This disc carries a round mop pad under a cleaning robot. Heights are from the floor, in use.

The drive shaft, 10 mm across, ends at 14.5 mm, level with the tank's underside above the disc. A 6 mm hexagonal steel stub, 22 mm long, is held by the disc and stands 12.5 mm up into the shaft, where a magnet holds it with a few newtons. The pad hangs on hook-and-loop rings, 104 × 70 mm and 1.4 mm thick together. Its cloth has its upper face at 7.6 mm and a 39 mm hole. Water drips from the tank 28.9 mm from the axis and has to reach the cloth, not fly off.

The disc turns at 180 rpm with 0.15 N m, 0.8 N m if it jams alone and takes all that the shared motor gives, and the floor pushes up with 4 N. A second one turns 114 mm away, so stay within 112 mm. Owners pull it off by hand and rinse it. 60,000 a year.

ABS stands rinsing and moulds flat. The disc is injection moulded round the steel stub, so the two can't turn on each other. The stub's sides are plain, so lengthwise only the shrinkage of the ABS holds it: some 2 MPa on 197 mm², with a friction of 0.2, give about 80 N, far more than the magnet's pull.

The plate is 106 mm across and 1.8 mm thick, with its underside at 9 mm, where the hook ring is glued. A rim and six radial ribs stiffen it. Inside the hook ring a step comes down 1.4 mm, the thickness of the two tapes, and backs the cloth there.

Water lands in six windows between radii of 24 and 34 mm, inside the tapes, and falls on bare cloth. A dam 2.7 mm high round the windows stops what the spin throws outward. It passes 1 mm under the tank.

The middle dips as a cup through the pad's hole, to 2 mm above the floor. This gives the stub 9.5 mm of grip. The cup is 33 mm across and roughly centres the pad. A 10.4 mm hub rises to the shaft's end and passes the floor's push straight into it.

The model, in CadQuery:

```python
"""Mop disc."""

import math
import cadquery as cq

TANK_Z = 14.5
DISC_Z = 9
DRIP_R = (24, 34)
TAPE_T = 0.7
STUB_Z = (5, 27)
HEXAGON = 6


def lean(height, draft):
    return height * math.tan(math.radians(draft))


def turned(*points):
    """A profile (r, z), revolved about z."""
    return cq.Workplane("XZ").polyline(points).close().revolve(360, (0, 0, 0), (0, 1, 0))


def bars(x0, x1, half, z0, z1, draft=0):
    """Six radial bars, 2 * half wide at z0; they widen towards z1 by the draft."""
    wide = half + lean(abs(z1 - z0), draft)
    bar = (
        cq.Workplane("YZ", origin=(x0, 0, 0))
        .polyline([(-half, z0), (half, z0), (wide, z1), (-wide, z1)])
        .close()
        .extrude(x1 - x0)
    )
    return [bar.rotate((0, 0, 0), (0, 0, 1), 30 + 60 * k) for k in range(6)]


z = DISC_Z
mop = turned(
    (0, 2), (15, 2), (15.3, 3), (16.5, 3), (16.65, z - 2 * TAPE_T),
    (DRIP_R[0] - 1, z - 2 * TAPE_T), (DRIP_R[0] - 0.9, z), (53, z),
    (52.9, z + 3.5), (51.4, z + 3.5), (51.3, z + 1.8), (14.9, z + 1.8),
    (14.6, 4), (0, 4),
).faces("<Z").edges().fillet(1)

# the floor's push goes from this hub into the drive shaft
mop = mop.union(turned((0, 3), (5.2 + lean(TANK_Z - 3, 0.6), 3), (5.2, TANK_Z), (0, TANK_Z)))

for rib in bars(4.5, 52, 0.6, z + 1, z + 3.2) + bars(4.5, 15.5, 0.6, z + 1, 3.5, 0.5):
    mop = mop.union(rib)

mop = mop.cut(
    cq.Workplane("XY", origin=(0, 0, STUB_Z[0]))
    .polygon(6, 2 * HEXAGON / math.sqrt(3))
    .extrude(TANK_Z - STUB_Z[0])
)

# this dam stops what the spin throws outward
t = lean(2.7, 1)
mop = mop.union(turned(
    (DRIP_R[1], z + 1.8), (DRIP_R[1] + 1.4, z + 1.8),
    (DRIP_R[1] + 1.4 - t, z + 4.5), (DRIP_R[1] + t, z + 4.5),
))

# the water falls through these onto the bare cloth
t = lean(1.8, 1)
drips = turned(
    (DRIP_R[0] + t, z), (DRIP_R[1] - t, z),
    (DRIP_R[1], z + 1.8), (DRIP_R[0], z + 1.8),
)
for spoke in bars(20, 40, 1.6, z + 1.8, z, 1):
    drips = drips.cut(spoke)
mop = mop.cut(drips)

result = mop
```
